In the outer face of a robot's side frame runs a groove, 20 mm wide and 12 mm deep, for an axle motor's leads; measured from the frame's middle it begins at 54 mm and passes under a round flange of 168 mm diameter, centred at 192 mm and already bolted to that face. The open stretch has to be closed against water, mud and stones, leaving the leads 8 mm of depth, while a track wheel turns only 2 mm clear of the frame's face; the frame may be recessed round the groove to suit. We need 160 a year.

With a wheel turning 2 mm away, the cover has to lie flush, so it is a flat plate without screw heads, bedded in sealant. I cut it by laser from 2 mm 5052 sheet, which resists weather and needs no tool, and have it anodised.

It is 66 x 32 mm. The width gives 6 mm of land on each side of the 20 mm groove for the sealant. Lengthwise it runs from 48 to 114 mm: 6 mm past the groove's closed end, and 6 mm under the flange, whose rim lies at 108 mm. The flange then holds that end down. Because the flange is already in place, the recess must be about 7 mm longer than the cover, which drops in and slides home.

In a recess 2.1 mm deep it stays just below the face and leaves the leads 9.9 mm. The corners have a 4.5 mm radius, so that a cutter can make the matching recess.

The part in build123d (millimetres):

```python
"""Duct cover. Bedded in sealant, flush in the side frame, and slid under the round flange on its face."""

import math
from build123d import *

DUCT_COVER_X = (48, 114)
DUCT_COVER_W = 32
SHEET_T = 2


def both(size, middle=0):
    return middle - size, middle + size


def outline(*corners):
    """A sketch through corners (x, y), (x, y, radius) or (x, y, -chamfer)."""
    spots, turns = [Vector(*c[:2]) for c in corners], []
    for k, corner in enumerate(corners):
        here, size = spots[k], corner[2] if len(corner) > 2 else 0
        back, on = (spots[k - 1] - here).normalized(), (spots[(k + 1) % len(spots)] - here).normalized()
        half = math.radians(back.get_angle(on)) / 2
        leg = size / math.tan(half) if size > 0 else -size
        crown = here + (back + on).normalized() * (size / math.sin(half) - size) if size > 0 else None
        turns.append((here + back * leg, crown, here + on * leg))
    return closed(turns)


def closed(turns):
    with BuildSketch() as sketch:
        with BuildLine():
            for (start, crown, end), following in zip(turns, turns[1:] + turns[:1]):
                if (end - start).length > 1e-6:
                    Line(start, end) if crown is None else ThreePointArc(start, crown, end)
                if (following[0] - end).length > 1e-6:
                    Line(end, following[0])
        make_face()
    return sketch.sketch


def rect(xs, ys, corner=0):
    return outline((xs[0], ys[0], corner), (xs[1], ys[0], corner), (xs[1], ys[1], corner), (xs[0], ys[1], corner))


def prism(sketch, start, end, plane=Plane.XY, mode=Mode.ADD):
    extrude(plane.offset(min(start, end)) * sketch, amount=abs(end - start), dir=plane.z_dir, mode=mode)


with BuildPart() as cover:
    prism(rect(DUCT_COVER_X, both(DUCT_COVER_W / 2), 4.5), 0, SHEET_T)

result = cover.part
```
